A pool robot's tyre has to grip wet tiles on floors and walls and carry up to 8 N m when one wheel does all the work of its side. Its rigid rim, measured from the inner face, is 191 mm across and 37 mm wide, with a flange 195 mm across between 2 and 4.5 mm, and six ribs 3.2 mm wide and 1.2 mm high from there to 30 mm; beyond 37 mm it steps down to 184.8 mm. The axle stands 102.5 mm above the floor, a wheel carries about 25 N at rest, repair desks must be able to change the tyre by hand, and 120,000 a year run in chlorinated water and sand.

TPU stands abrasion and can be stretched on by hand, with no glue to cut at a repair. The axle's height sets 205 mm across on the rim; the width is 40 mm.

The bore is moulded 1.5 mm small in radius, a stretch of 1.6%, so the tyre stays tight. Friction needn't carry the drive: 8 N m is 84 N at the rim, or 14 N on each of six keyways, about 0.5 MPa. Twelve short barbs snap over the rim's flange and catch it by 1.8 mm, and a lip covers 2.5 mm of the 2.7 mm step at the outer end. The lip's bore is moulded 182.2 mm across: at 185.2 mm it would open on the rim and cover only 1 mm.

The stretch carries the tread out too, so it is moulded 202.2 mm across, its grooves with it, and comes to 205 mm on the rim. Moulded at 205 mm, it would grow to about 207.8 mm. That would lift the axle 1.4 mm, and the brushes, meant to reach 2 mm below the tyres, would reach only 0.6 mm.

The tread has staggered grooves on both shoulders, 24 to a row, and two shallow rings round the middle. Water can escape sideways, and the two shoulders are offset by half a pitch, so that the tyre rolls more smoothly. The tread falls 2.6 mm to the inner shoulder and 1 mm to the outer. Six radial slides form it: the grooves' walls open 34 degrees to each side, and the last groove of each slide lies 26 degrees off its pull. With four slides it would be 41 degrees, and the grooves would catch.

CAD program (build123d, mm):

```python
"""Tyre."""

import math
from build123d import *

SIDES = (1, -1)  # the tread's outer and inner shoulder
TYRE_D = 205  # on the rim
TYRE_W = 40
RIM_R = 95.5
CROWN = {-1: 2.6, 1: 1}
TREAD_BLOCKS = 24
FLANGE, RIM_KEYS, TYRE_STRETCH = (2, 4.5), 6, 1.5  # barbs in the tyre snap over the flange; its bore, keyways, groove, barbs and lip are moulded undersize
TREAD_GROWTH = 1.4  # what the stretch adds to the tread's radius; the tread is moulded smaller by it


def spot(axis, u, v, h):
    """The point (u, v) of a sketch that lies across the axis at h."""
    return Vector({"x": (h, u, v), "y": (u, h, v), "z": (u, v, h)}[axis])


def rounded(corners, radii):
    """A closed outline through the corners, each rounded by its radius."""
    ends, arcs = [], []
    for a, b, c, r in zip(corners[-1:] + corners[:-1], corners, corners[1:] + corners[:1], radii):
        u, v = (a - b).normalized(), (c - b).normalized()
        half = math.radians(u.get_angle(v)) / 2
        reach = r / math.tan(half) if r else 0
        ends.append((b + u * reach, b + v * reach))
        arcs.append([Edge.make_three_point_arc(ends[-1][0], b + (u + v).normalized() * (r / math.sin(half) - r), ends[-1][1])] if r else [])
    return Wire([e for arc, a, b in zip(arcs, ends, ends[1:] + ends[:1]) for e in (*arc, Edge.make_line(a[1], b[0]))])


def inset(points, by):
    """The polygon with each side moved inward; also +1 for each outside corner and -1 for each inside one."""
    p = [Vector(q[0], q[1]) for q in points]
    turn = math.copysign(1, sum(a.cross(b).Z for a, b in zip(p, p[1:] + p[:1])))
    normals = [Vector(0, 0, turn).cross((b - a).normalized()) for a, b in zip(p, p[1:] + p[:1])]
    pairs = list(zip(normals[-1:] + normals[:-1], normals))
    moved = [b + (m + n) * (by / (1 + m.dot(n))) for b, (m, n) in zip(p, pairs)]
    return [(b.X, b.Y) for b in moved], [math.copysign(1, m.cross(n).Z * turn) for m, n in pairs]


def prism(axis, points, start, end, radius=0, draft=0, less=0, true_at=None):
    """An outline (u, v) or (u, v, radius), made smaller by less, drawn along the axis. It narrows toward end by draft and has its size at true_at."""
    radii = [p[2] if len(p) > 2 else radius for p in points]
    radii = [max(r - less * way, 0.5) if r else 0 for r, way in zip(radii, inset(points, 0)[1])]
    slope = math.copysign(1, end - start) * math.tan(math.radians(draft))
    wires = [rounded([spot(axis, *p, h) for p in inset(points, less + slope * (h - (start if true_at is None else true_at)))[0]], radii) for h in (start, end)]
    return Solid.make_loft(wires, ruled=True) if draft else Solid.extrude(Face(wires[0]), spot(axis, 0, 0, end - start))


def oblong(x0, x1, half, radius):
    return [(x0, -half, radius), (x1, -half, radius), (x1, half, radius), (x0, half, radius)]


def lathed(points, radius=0, arc=360):
    """A section (r, z) or (r, z, radius) turned about Z."""
    return Solid.revolve(Face(rounded([spot("y", p[0], p[1], 0) for p in points], [p[2] if len(p) > 2 else radius for p in points])), arc, Axis.Z)


def rim_key(play):
    # One of the ribs on the rim that drive the tyre
    return prism("z", oblong(RIM_R - 2, RIM_R + 1.2, 1.6, 0), FLANGE[1] - 1, 30 + 10 * play, draft=0.6, less=-play)


r, half, bore, lip = TYRE_D / 2 - TREAD_GROWTH, TYRE_W / 2, RIM_R - TYRE_STRETCH, 92.6 - TYRE_STRETCH
rib = [(r - 0.1, 3.2), (r - 1, 2.4), (r - 1, 1.4), (r, 0.6)]
tread = [(r - CROWN[-1], 0, 1.5), *((x, half - z) for x, z in rib), *((x, half + z) for x, z in reversed(rib)), (r - CROWN[1], TYRE_W, 2.5)]
inside = [(lip, TYRE_W, 0.8), (lip, 37), (bore - 0.4, 37), (bore, FLANGE[1]), (bore + 2.1, FLANGE[1]), (bore + 2.1, 0)]

def notch(z0, w0, z1, w1):
    """A groove in the tread, w0 wide at z0 from its middle and w1 at z1."""
    floor = lambda z: r - 1.6 - CROWN[math.copysign(1, z)] * (abs(z) - 3.2) / (half - 3.2)
    section = lambda z, w: [Vector(floor(z) + up, y, half + z) for up, y in ((0, -w / 2), (0, w / 2), (3, w / 2 + 2), (3, -w / 2 - 2))]
    return Solid.make_loft([rounded(section(z0, w0), [0] * 4), rounded(section(z1, w1), [0] * 4)], ruled=True)
with BuildPart() as tyre:
    add(lathed(tread + inside))
    with PolarLocations(0, 12, start_angle=9):
        add(lathed([(bore + 0.2, FLANGE[0]), (bore + 2.6, FLANGE[0]), (bore + 2.6, 0), (bore + 1.5, 0), (bore + 0.2, FLANGE[0] - 0.6)], arc=12))
    with PolarLocations(0, RIM_KEYS):
        add(Pos(-TYRE_STRETCH, 0, 0) * rim_key(0.1), mode=Mode.SUBTRACT)
    for way in SIDES:
        stagger = 90 / TREAD_BLOCKS * way
        with PolarLocations(0, TREAD_BLOCKS, start_angle=stagger):
            add(notch(way * 2, 4.5, way * 15.5, 1.6), mode=Mode.SUBTRACT)
        with PolarLocations(0, TREAD_BLOCKS, start_angle=stagger + 180 / TREAD_BLOCKS):
            add(notch(way * 9, 2.4, 17.5 if way > 0 else -15, 5), mode=Mode.SUBTRACT)

result = tyre.part
```
